- Keeps dust, splashes and oil out of the encoder on the back of a servo motor, to IP54. It seals both the cap's rim and the cable socket that comes out through the cap's side.
- Datum: motor axis at the flat rear face, x toward the socket.
- Cap: an octagon 84 across flats with corner radii of 8, and a nose 44 wide out to x = 62. Its wall is 2.5 thick and leans in by 2°. Screwed down, its rim stops 1.5 above the motor.
- The nose's end has an opening from the rim up: 21.3 wide at the motor's face, 18.2 at the top, 22.1 high.
- Socket: its body ends at x = 56.6. A round spout of 12 goes on outward, 14 above the face.
- Six per robot, so 6,000 a year.

Two leak paths meet at the foot of the opening, and a joint between two seals would sit just there. So one NBR moulding does both jobs; 6,000 a year pay for the mould, and NBR stands oil.

The rim part is a flat frame, 2 mm thick and 3.9 mm wide. The cap squeezes it to 1.5 mm, a quarter of its height. It lies 0.1 mm inside the cap's outline and reaches past the 2.5 mm wall, so the wall always lands on it.

At the nose the frame rises into a grommet that fills the opening. It is 0.4 mm larger than the opening at its sides and top, and its hole is 11.2 mm for the 12 mm spout, so it is pressed at both.

A flange 2 mm thick, 26 mm wide at the foot and 24 mm high, stands between the socket's body and the cap's wall. It keeps the grommet from being pulled out with the plug.

The model, in build123d:

```python
"""Encoder seal."""

import math
from build123d import *

X, Y, Z = Vector(1, 0, 0), Vector(0, 1, 0), Vector(0, 0, 1)
ADD, CUT = Mode.ADD, Mode.SUBTRACT


def facing(way, x=0, y=0, z=0, across=None):
    """The plane through a point that looks along an axis."""
    return Plane((x, y, z), x_dir=across or (Y if abs(way.X) else X), z_dir=way)


def polar(radius, angle, about=(0, 0)):
    return about[0] + radius * math.cos(math.radians(angle)), about[1] + radius * math.sin(math.radians(angle))


def circle(count, diameter, start=0):
    return tuple(polar(diameter / 2, start + 360 * k / count) for k in range(count))


def octagon(across, r=0):
    return [(*p, r) for p in circle(8, across / math.cos(math.pi / 8), 22.5)]


CAP_ACROSS = 84
CAP_NOSE = (62, 22)
ENCODER_MOUTH = facing(X, CAP_NOSE[0] + 13, 0, 14, across=-Z)
CAP_SEAL = 2
CAP_SEAL_WIDTH = 4
GROMMET_SQUEEZE = 0.4
NOTCH_HALF, NOTCH_HEIGHT, SHUT_OFF = 9.1, 22.1, 4  # the opening in the cap: the halves of the cap's mould shut on each other there, so its sides lean more than the cap's walls
NOTCH_LEAN = NOTCH_HEIGHT * math.tan(math.radians(SHUT_OFF))
SOCKET_NOTCH = [(-NOTCH_HALF - NOTCH_LEAN, 0), (NOTCH_HALF + NOTCH_LEAN, 0), (NOTCH_HALF, NOTCH_HEIGHT), (-NOTCH_HALF, NOTCH_HEIGHT)]
GROMMET_BACK, GROMMET_FLANGE = 56.6, [(-13, 0), (13, 0), (12, 24, 2), (-12, 24, 2)]


def corners(points):
    """For each corner (u, v, radius) of a closed outline: where its arc begins, its middle, its end and its centre."""
    out = []
    for before, here, after in zip([points[-1], *points], points, [*points[1:], points[0]]):
        p, radius = Vector(*here[:2]), here[2] if len(here) > 2 else 0
        a, b = (Vector(*before[:2]) - p).normalized(), (Vector(*after[:2]) - p).normalized()
        if radius:
            half, inward = math.acos(a.dot(b)) / 2, (a + b).normalized()
            centre = p + inward * (radius / math.sin(half))
            out.append((p + a * (radius / math.tan(half)), centre - inward * radius, p + b * (radius / math.tan(half)), centre))
        else:
            out.append((p, None, p, None))
    return out


def outline(points):
    """The face inside an outline with rounded corners."""
    bends = corners([p for p, following in zip(points, [*points[1:], points[0]]) if p != following])
    edges = []
    for (start, middle, end, _), following in zip(bends, [*bends[1:], bends[0]]):
        if middle is not None:
            edges.append(Edge.make_three_point_arc(start, middle, end))
        if (following[0] - end).length > 1e-6:
            edges.append(Edge.make_line(end, following[0]))
    face = Face(Wire(edges))
    return face if face.normal_at().Z > 0 else -face


def slab(plane, points, low, high, edge=0):
    solid = Solid.extrude(plane.offset(low) * outline(points), plane.z_dir * (high - low))
    if edge:
        solid = solid.fillet(edge, [e for f in solid.faces().filter_by(plane) for e in f.edges()])
    return solid


def pad(plane, points, low, high, edge=0, mode=ADD):
    """An outline extruded between two heights over a plane, with its rims rounded."""
    add(slab(plane, points, low, high, edge), mode=mode)


def inset(points, by):
    """A counter-clockwise outline moved inward."""
    out = []
    for before, here, after in zip([points[-1], *points], points, [*points[1:], points[0]]):
        p, radius = Vector(*here[:2]), here[2] if len(here) > 2 else 0
        a, b = (p - Vector(*before[:2])).normalized(), (Vector(*after[:2]) - p).normalized()
        q = p + Z.cross(a + b) * (by / (1 + a.dot(b)))
        out.append((q.X, q.Y, radius and radius - math.copysign(1, a.cross(b).Z) * by))
    return out


def rod(plane, d, low, high, at=(0, 0)):
    return Solid.make_cylinder(d / 2, high - low, Plane(plane.from_local_coords((*at, low)), plane.x_dir, plane.z_dir))


def cap_plan():
    reach, half = CAP_NOSE
    eight = octagon(CAP_ACROSS, 8)
    waist = CAP_ACROSS / math.sqrt(2) - half
    return [(reach, -half, 5), (reach, half, 5), (waist, half, 3), *eight[1:7], (waist, -half, 3)]


def seal_blank():
    """A frame under the cap's rim, with a grommet that stands up in its notch."""
    with BuildPart() as seal:
        pad(Plane.XY, inset(cap_plan(), 0.1), 0, CAP_SEAL)
        pad(Plane.XY, inset(cap_plan(), CAP_SEAL_WIDTH), 0, CAP_SEAL, mode=CUT)
        pad(Plane.YZ, [(u, max(v, 0)) for u, v, _ in inset(SOCKET_NOTCH, -GROMMET_SQUEEZE)], GROMMET_BACK, CAP_NOSE[0] - 0.1)
        pad(Plane.YZ, GROMMET_FLANGE, GROMMET_BACK, GROMMET_BACK + 2)  # behind the cap's wall
    return seal.part


def grommet_hole():
    return rod(ENCODER_MOUTH, 12 - 2 * GROMMET_SQUEEZE, GROMMET_BACK - ENCODER_MOUTH.origin.X, 25)


blank = seal_blank()
with BuildPart() as seal:
    add(blank)
    add(grommet_hole(), mode=CUT)

result = seal.part
```
